The turning axis of a robot is driven from a motor beside it, whose pinion has 28 teeth of module 2.5 and stands 166.25 mm from the axis. This wheel passes the drive to a reducer's hollow input sleeve at 3.75:1. Zero is the sleeve's flange, 190 mm across, with six M8 threads on a 170 mm circle and a 135.96 mm pilot standing 13 mm above it. From 27 to 45 mm above zero, a 140 x 175 x 18 mm ball bearing steadies the wheel; its inner ring needs a shoulder of 147 mm. A fixed tube 120 mm across passes through the middle. The motor peaks at 70 N m, the wheel turns at up to 860 rpm, and all of it runs in grease.

Ratio and centre distance give 105 teeth: 2.5 x (28 + 105) / 2 = 166.25 mm. The peak puts 70 / 0.035 = 2,000 N on a tooth. Over a 24 mm face that is a root stress of roughly 80 MPa, light for case-hardened 16MnCr5; the hard flanks are there for wear.

The wheel sits on the sleeve's pilot with a 136 mm bore 14 mm deep. Above that the bore narrows to 124 mm and stays 2 mm clear of the fixed tube. Six counterbores sink the M8 heads 10 mm and leave a 14 mm web under them, so no screw head stands above the teeth.

A hub rises to 45 mm. Its 147 mm shoulder holds the bearing 3 mm off the toothed rim, and the seat is 140.03 mm for a tight fit. Blank and holes come first, then hobbing and hardening. Pilot bore and bearing seat are ground last in one chucking, so they share one axis.

CAD program (FreeCAD, mm):

```python
"""Turret gear."""

import math
import FreeCAD as App
import Part
from FreeCAD import Vector


def polar(radius, degrees, start=(0, 0)):
    return (start[0] + radius * math.cos(math.radians(degrees)), start[1] + radius * math.sin(math.radians(degrees)))


def circle_of(count, diameter, first=0):
    return tuple(polar(diameter / 2, first + 360 * k / count) for k in range(count))


def line(steps, way, start=0, edge=0.5):
    """Points (radius, z) of the outside (way 1) or the inside (-1)."""
    radii = [-way * math.inf, *(d / 2 for d, _ in steps), -way * math.inf]
    points, low = [], start
    for (before, r, after), (_, high) in zip(zip(radii, radii[1:], radii[2:]), steps):
        first, last = (way * (r - other) > edge for other in (before, after))
        points += [(r - way * edge, low), (r, low + edge)] if first else [(r, low)]
        points += [(r, high - edge), (r - way * edge, high)] if last else [(r, high)]
        low = high
    return points


GEARS_1 = {"module": 2.5, "wheel": 105, "width": 24, "web": 14, "pilot": 136}
PRESS = 0.03
BACKLASH = 0.1
GEAR_1_SPOTS = circle_of(6, 170)
CLEARANCE_D, SINK_D = 9, 15  # for M8 cap screws
GEAR_BEARING = (140, 175, 18)
GEAR_ABUTMENTS = (147, 168)
GEAR_SHOULDER = 27
TUBE_1 = (120, 110, 216, 154, 6)  # outside, bore, length above the flange, flange, its thickness


def tip_d(module, teeth):
    return module * (teeth + 2)


GEAR_HUB = GEAR_SHOULDER + GEAR_BEARING[2]
# steps (diameter, up to z) outside and inside; every edge is chamfered
OUTSIDE = ((tip_d(GEARS_1["module"], GEARS_1["wheel"]), GEARS_1["width"]),
           (GEAR_ABUTMENTS[0], GEAR_SHOULDER),
           (GEAR_BEARING[0] + PRESS, GEAR_HUB))
INSIDE = ((GEARS_1["pilot"], GEARS_1["web"]), (TUBE_1[0] + 4, GEAR_HUB))


def turned(profile):
    """A solid of revolution about z from points (radius, z)."""
    # drawn on -x, so that the seam lies in a gap between two teeth
    points = [Vector(-r, 0, z) for r, z in profile]
    face = Part.Face(Part.makePolygon(points + points[:1]))
    return face.revolve(Vector(0, 0, 0), Vector(0, 0, 1), 360)


def gear(blank, height, module, teeth):
    """Involute spur teeth of 20 degrees on a turned blank; a tooth stands on +x."""
    pitch, pressure = module * teeth / 2, math.radians(20)
    base, root, tip = pitch * math.cos(pressure), pitch - 1.25 * module, pitch + 1.1 * module

    def half_tooth(r):
        angle = math.acos(min(base / r, 1))
        return math.degrees((math.pi * module / 2 - BACKLASH) / (2 * pitch) + math.tan(pressure) - pressure - math.tan(angle) + angle)

    radii = [root + (tip - root) * k / 5 for k in range(6)]
    flanks = [[Vector(*polar(r, 360 * k / teeth + way * half_tooth(r)), -1) for r in radii[::-way]]
              for k in range(teeth) for way in (-1, 1)]
    edges = []
    for k, flank in enumerate(flanks):
        edges.append(Part.LineSegment(flanks[k - 1][-1], flank[0]).toShape())
        curve = Part.BSplineCurve()
        curve.interpolate(flank)
        edges.append(curve.toShape())
    rim = Part.Wire(edges)
    return Part.Face(rim).extrude(Vector(0, 0, height + 2)).common(blank)


blank = turned(line(OUTSIDE, 1) + line(INSIDE, -1)[::-1])
for x, y in GEAR_1_SPOTS:
    blank = blank.cut(Part.makeCylinder(CLEARANCE_D / 2, GEARS_1["web"] + 2, Vector(x, y, -1)))
    blank = blank.cut(Part.makeCylinder(SINK_D / 2, GEARS_1["width"] - GEARS_1["web"] + 1, Vector(x, y, GEARS_1["web"])))

result = gear(blank, GEAR_HUB, GEARS_1["module"], GEARS_1["wheel"])
Part.show(result)
```
